Each level thruster of an underwater vehicle is clamped in a saddle, and the saddle's tongue has to be carried by the frame. Please design the piece between them.

Datum is the thruster's axis, at the middle of the saddle. The tongue's flat underside is 10 mm above the axis. It has four M16 threads, 140 and 190 mm from the axis and 22 mm to each side of the middle. The frame's flat top is 10 mm below the axis. Its edge runs at 45° and crosses the middle line 285 mm out, and the frame goes on to about 400. On the propeller's side a second beam, flush with the first, branches off that edge and runs parallel to the thruster's axis, 293 to 373 mm from it.

Thrust is 3 kN along the axis, either way. The thruster weighs 48 kg in air, to be doubled for a rough lift. Salt water; 80 a year.

The tongue and the frame leave 20 mm of height, so a plain 20 mm plate fits with no step. The thrust then acts in the plate's own middle plane and doesn't twist it.

The plate is 110 mm wide and runs from 120 to 340 mm, which puts 55 mm of it on the frame at the middle line for welding. Where the frame begins, 3 kN × 285 mm is 855 N m edgewise, or 21 MPa. The doubled weight, 940 N, bends it the weak way by 268 N m, or 37 MPa. Both are well below what welded 6061-T6 takes.

The four 17.5 mm holes form a rectangle of 50 × 44 mm. The thrust tries to turn the tongue with about 500 N m, some 4 kN at each bolt, which an M16 holds by friction. The plate is cut by laser, holes included, with 10 mm corners.

The part in CadQuery (millimetres):

```python
"""Thruster bracket. x is the distance from the thruster's axis, y runs along it. z = 0 is the plate's underside, 10 mm below the axis."""

import cadquery as cq

CLEAR = {3: 3.4, 4: 4.5, 5: 5.5, 6: 6.6, 8: 9, 10: 11, 12: 13.5, 16: 17.5, 20: 22}
PLATE_T = 20
TONGUE_BOLTS, BRACKET_R = [(r, z) for r in (140, 190) for z in (-22, 22)], (120, 340)  # from the thruster's axis, and along it from the saddle's middle

plate = (
    cq.Workplane("XY", origin=(BRACKET_R[0], 0, 0))
    .box(BRACKET_R[1] - BRACKET_R[0], 110, PLATE_T, centered=(False, True, False))
    .edges("|Z")
    .fillet(10)
    .faces(">Z")
    .workplane(origin=(0, 0, PLATE_T))
    .pushPoints(TONGUE_BOLTS)
    .hole(CLEAR[16])
)

result = plate
```
